- Upright at each hip of a walking exoskeleton; it holds the waist belt that ties the wearer's pelvis to the frame.
- Datum: hip axis, x rearward, y up.
- Foot: lies on a flat waist bar that spans y 110 to 170. The bar's face is 8 mm below the inner face of the surrounding hip block.
- From y 170 to 180 the block guides the post in a slot 32.2 wide, centred on x = 6 and open at the top.
- Four M6 screws pass through at (-2, 121), (-2, 159), (10, 133) and (10, 147).
- Belt: 90 high, 3 thick, centred on y = 256. It loops round the post and runs forward and inward.
- Load: 430 N from the belt, which is 110 N m of hip torque over 256 mm.
- Clothing rubs on it. 40 a year.

The belt needs a bar to loop round, and the block gives a slot 32.2 wide. So the post is a flat bar, 32 × 8 and 203 long, milled from 7075. At 8 mm thick its inner face lies flush with the block.

Two slots of 100 × 7 leave three bars 6 mm wide. The belt loops round the front one, and the 100 mm length gives its 90 mm some play. The slots end 8 mm below the top.

The weak section is at the slots' lower end. If the belt pulled wholly inward, 430 N × 46 mm = 20 N m would act there. Even if the front bar took all of it, its 6 × 8² / 6 = 64 mm³, or about 61 with its edges rounded, would see about 330 MPa, below the yield of 7075 at about 500. The other two bars help through the closed top.

The bottom edge stands at y = 111, just inside the waist bar's lower edge. The corners are rounded with 7 mm for the clothing's sake. That rounds only the outline, though: left square, the edges along both faces and round the slots would chafe the clothing and cut into the loaded belt. So all of them are rounded with 1 mm on both faces.

The part in build123d (millimetres):

```python
"""Hip post."""

from build123d import *

CLEAR = {3: 3.4, 4: 4.5, 5: 5.5, 6: 6.6}
WAIST_Y = 140
WAIST_H = 60
POST_X, POST_W, POST_T, POST_TOP, POST_SLOT, POST_SLOT_Y, POST_BAR, POST_EDGE = 6, 32, 8, 314, (7, 100), 256, 6, 1
BLOCK_SCREWS = [(x, WAIST_Y + way * y) for x, y in ((-2, 19), (10, 7)) for way in (1, -1)]
ON_BASE = (Align.CENTER, Align.CENTER, Align.MIN)
MIDDLE = [(0, 0)]


def boss(d, z0, z1, at=MIDDLE, on=Plane.XY, mode=Mode.ADD):
    """Round bosses between two heights over a plane."""
    with Locations(*[on.location * Pos(x, y, min(z0, z1)) for x, y in at]):
        Cylinder(d / 2, abs(z1 - z0), align=ON_BASE, mode=mode)


def bore(d, z0, z1, at=MIDDLE, on=Plane.XY):
    boss(d, z0, z1, at, on, Mode.SUBTRACT)


def pad(w, h, z0, z1, at=MIDDLE, corner=0, on=Plane.XY, mode=Mode.ADD):
    """Rectangular pads between two heights over a plane."""
    with BuildSketch(on.offset(min(z0, z1)), mode=Mode.PRIVATE) as outline:
        with Locations(*at):
            RectangleRounded(w, h, corner) if corner else Rectangle(w, h)
    extrude(outline.sketch, abs(z1 - z0), mode=mode)


bottom = WAIST_Y - WAIST_H / 2 + 1
with BuildPart() as post:
    pad(POST_W, POST_TOP - bottom, 0, POST_T, [(POST_X, (POST_TOP + bottom) / 2)], 7)
    with BuildSketch():
        with Locations((POST_X, POST_SLOT_Y)), GridLocations(POST_SLOT[0] + POST_BAR, 0, 2, 1):
            SlotOverall(POST_SLOT[1], POST_SLOT[0], rotation=90)
    extrude(amount=POST_T, mode=Mode.SUBTRACT)
    fillet(post.edges().filter_by(Plane.XY), POST_EDGE)  # spares clothing and belt
    bore(CLEAR[6], 0, POST_T, BLOCK_SCREWS)

result = post.part
```
